Design the piece that holds a drone's landing leg under its frame board. Take as datum the centre of the mounting face on the board's underside, with x outboard: four M2.5 screws come down through the board at (±8.5, ±14.5), and the leg, a 15 mm tube that must come out for replacement, leans outward 25.5° from vertical on an axis through the datum, its upper end 10 mm down that axis. A hard landing pushes up with 170 N at the skid, 196 mm down the axis; a 10 mm rail runs fore and aft with its axis 24 mm inboard and 12.4 mm below the datum, and 200 pieces a year are needed.

A slanted bore under a flat flange, with a clamp across it, has no single mould direction. Nylon powder printing makes it in one piece, and PA12 is tough enough for knocks.

The tube enters 20 mm into a 15.1 mm bore with walls of about 3 mm. Landing puts 170 × sin 25.5° = 73 N across the leg, or 12.9 N·m at mid-bore. The peak pressure is about 6 × 12,900 / (15 × 20²) = 13 MPa, which PA12 carries.

A 1.8 mm slit and one M2.5 pinch screw grip the tube and release it for replacement. The slit faces inboard, because the loaded tube presses on the outboard wall at the mouth. A 3 mm web ties that wall to the flange.

The flange is 26 × 38 × 5 mm, deep enough for 4 mm threaded inserts. If the flange alone takes the moment, each inboard insert sees about 280 N, so pull-out needs a test.

The part in build123d (millimetres):

```python
"""Leg socket."""

import math
from build123d import *

BOARD_Z = 187.4
FRAME_HOLE = 2.7  # clearance hole of an M2.5 screw
INSERT_HOLE = 3.5
PINCH_GRIP, PINCH_SLIT, PINCH_LUG = 8.5, 1.8, 6.5
SKID_Z = 10.5
SPLAY = 25.5
LEG_D, LEG_L, LEG_FROM, CLAMP_PLAY = 15, 178, 8, 0.1
LEG_REACH = (BOARD_Z - SKID_Z) / math.cos(math.radians(SPLAY))
SOCKET_D, SOCKET_L, SOCKET_FLANGE, SOCKET_LUG = 21, 30, (26, 38, 5), (-13.6, 0, -25)
SOCKET_SCREWS = [(x, y) for x in (-8.5, 8.5) for y in (-14.5, 14.5)]
CLAMP_W = 18


def polar(radius, angle):
    return radius * math.cos(math.radians(angle)), radius * math.sin(math.radians(angle))


def turned_by(point, angle):
    return polar(math.hypot(*point), math.degrees(math.atan2(point[1], point[0])) + angle)


def outline(points, plane=Plane.XY, corner=0):
    with BuildSketch(plane) as sketch:
        Polygon(*points, align=None)
        if corner:
            fillet(sketch.vertices(), corner)
    return sketch.sketch


def turn(points, plane=Plane.XY, mode=Mode.ADD):
    """Revolves a profile of (radius, z) about the plane's normal."""
    revolve(outline(points, Plane(plane.origin, plane.x_dir, -plane.y_dir)), Axis(plane.origin, plane.z_dir), mode=mode)


def posts(d, z0, z1, at=((0, 0),), plane=Plane.XY, mode=Mode.ADD, bore=0):
    with BuildSketch(plane.offset(z0)) as sketch:
        with Locations(*at):
            Circle(d / 2)
            if bore:
                Circle(bore / 2, mode=Mode.SUBTRACT)
    extrude(sketch.sketch, z1 - z0, mode=mode)


def holes(d, z0, z1, at=((0, 0),), plane=Plane.XY):
    posts(d, z0, z1, at, plane, Mode.SUBTRACT)


def pads(size, z0, z1, at=((0, 0),), plane=Plane.XY, corner=0, mode=Mode.ADD):
    with BuildSketch(plane.offset(z0)) as sketch:
        with Locations(*at):
            RectangleRounded(*size[:2], corner) if corner else Rectangle(*size[:2])
    extrude(sketch.sketch, z1 - z0, mode=mode)


def pockets(size, z0, z1, at=((0, 0),), plane=Plane.XY, corner=0):
    pads(size, z0, z1, at, plane, corner, Mode.SUBTRACT)


def hexagon(flats, z0, z1, plane=Plane.XY, mode=Mode.ADD):
    with BuildSketch(plane.offset(z0)) as sketch:
        RegularPolygon(flats / 2, 6, major_radius=False)
    extrude(sketch.sketch, z1 - z0, mode=mode)


def pinch_seats(place):
    """Hole, counterbore and nut trap of a pinch screw whose slit lies at the place's origin."""
    plane = Plane(place)
    holes(FRAME_HOLE + 0.2, -CLAMP_W / 2, CLAMP_W / 2, plane=plane)
    holes(5, PINCH_GRIP / 2, CLAMP_W / 2 + 1, plane=plane)
    hexagon(5.2, -CLAMP_W / 2 - 1, -PINCH_GRIP / 2, plane, Mode.SUBTRACT)


SOCKET_AXIS = Rot(0, -SPLAY, 0)
SOCKET_PINCH = SOCKET_AXIS * Pos(*SOCKET_LUG) * Rot(90, 0, 0) * Rot(0, 0, 90)

axis, seat = Plane(SOCKET_AXIS), LEG_FROM + LEG_L - LEG_REACH
lug_x, _, lug_z = SOCKET_LUG
with BuildPart() as part:
    posts(SOCKET_D, -SOCKET_L, SOCKET_D / 2, plane=axis)
    web = [(0, 0), (SOCKET_FLANGE[0] / 2, 0), turned_by((SOCKET_D / 2 + 3, 4 - SOCKET_L), SPLAY), turned_by((0, 4 - SOCKET_L), SPLAY)]
    extrude(outline(web, Plane.XZ), 1.5, both=True)
    lug = [(0, lug_z - 4.5), (lug_x - 4.2, lug_z - 4.5), (lug_x - 4.2, lug_z + 4.5), (0, lug_z + 4.5)]
    extrude(outline(lug, Plane(SOCKET_AXIS * Plane.XZ.location), 3), PINCH_LUG, both=True)
    split(bisect_by=Plane.XY, keep=Keep.BOTTOM)
    pads(SOCKET_FLANGE, -SOCKET_FLANGE[2], 0, corner=4)
    bore = (LEG_D + CLAMP_PLAY) / 2
    turn([(0, seat), (bore, seat), (bore, 0.6 - SOCKET_L), (bore + 0.6, -SOCKET_L), (0, -SOCKET_L)], axis, Mode.SUBTRACT)
    pockets((SOCKET_D, PINCH_SLIT), -SOCKET_L - 1, seat - 4, [(-SOCKET_D / 2, 0)], axis)
    pinch_seats(SOCKET_PINCH)
    holes(INSERT_HOLE, -SOCKET_FLANGE[2], 0, SOCKET_SCREWS)

result = part.part
```
